This part joins a gearmotor's shaft to a track sprocket on a small robot. Measure everything outward from the hull wall's outer face.

The shaft is 4 mm, ends at 10.5, and has a flat 1.5 from its axis over the last 8 mm. The motor's boss stands out to 1.0. Two M3 pan heads, 5.6 across and 2.4 high, sit 8.5 either side of the axis. The sprocket's hub is 6 mm thick, from 23.5 to 29.5, with an 8.1 bore that has two flats 6.5 apart. An M4 x 12 screw with a 1 mm washer clamps it from outside.

Stall torque is 0.25 N m, in both directions, with 9.5 N of side pull at 26.5. Club staff must be able to take it off the shaft with a hex key. We need 6,000 a year.

The part is round but for two flats and a cross hole, so it is turned from brass bar, which cuts and taps easily. The flats are then milled.

The body is 9.5 mm across. That passes the motor's screw heads with 0.95 mm to spare and leaves a shoulder behind the 8 mm drive end for the sprocket to seat on. It starts 0.5 mm clear of the boss.

The shaft enters a 4.02 mm bore, 10 mm deep. An M3 set screw, 4.5 mm from the end, lands near the middle of the shaft's flat and holds in about 2.5 mm of thread.

The drive end has flats 6.4 apart and is 5.7 mm long, 0.3 less than the hub, so the washer clamps the sprocket and not the brass. At stall the flats press with about 0.25 / (2 x 0.0024) = 52 N at each loaded edge. The M4 thread is 12 mm deep and takes 10.7 mm of screw.

The part in CadQuery (millimetres):

```python
"""Coupling. z = 0 is its inner end, 1.5 mm outside the hull wall's outer face, and z points outward.

TRACK_X, SPROCKET_X and COUPLING_X are measured from the robot's middle, 36 mm inside that face.
"""

import cadquery as cq

TRACK_X = 45.5
SPROCKET_X = TRACK_X + 17
CUP_FLOOR = 3
DRIVE_D = 8
DRIVE_FLATS = 6.4
DRIVE_L = 5.7
COUPLING_X = 37.5
COUPLING_D = 9.5
COUPLING_BORE = 4.02
COUPLING_BORE_L = 10
SET_SCREW_Z = 4.5
COUPLING_BODY = SPROCKET_X - CUP_FLOOR - COUPLING_X
COUPLING_L, COUPLING_THREAD, TAP_DRILL, REAM_DRILL = COUPLING_BODY + DRIVE_L, 12, 3.3, (3.8, 10.6)


r, drive_r = COUPLING_D / 2, DRIVE_D / 2
coupling = (
    cq.Workplane("XZ")
    .polyline([
        (COUPLING_BORE / 2 + 0.3, 0), (r - 0.4, 0), (r, 0.4), (r, COUPLING_BODY),
        (drive_r, COUPLING_BODY), (drive_r, COUPLING_L - 0.5), (drive_r - 0.5, COUPLING_L),
        (2, COUPLING_L), (2, COUPLING_L - COUPLING_THREAD),
        (TAP_DRILL / 2, COUPLING_L - COUPLING_THREAD), (TAP_DRILL / 2, REAM_DRILL[1] + 0.15),
        (REAM_DRILL[0] / 2, REAM_DRILL[1]), (REAM_DRILL[0] / 2, COUPLING_BORE_L),
        (COUPLING_BORE / 2, COUPLING_BORE_L), (COUPLING_BORE / 2, 0.3),
    ])
    .close()
    .revolve(360, (0, 0, 0), (0, 1, 0))
)

flat_x = (DRIVE_FLATS / 2 + r) / 2
flats = (
    cq.Workplane("XY", origin=(0, 0, COUPLING_BODY))
    .pushPoints([(-flat_x, 0), (flat_x, 0)])
    .rect(r - DRIVE_FLATS / 2, 2 * r)
    .extrude(DRIVE_L)
)
set_screw = cq.Workplane("YZ", origin=(-r, 0, SET_SCREW_Z)).circle(3 / 2).extrude(r)

result = coupling.cut(flats).cut(set_screw)
```
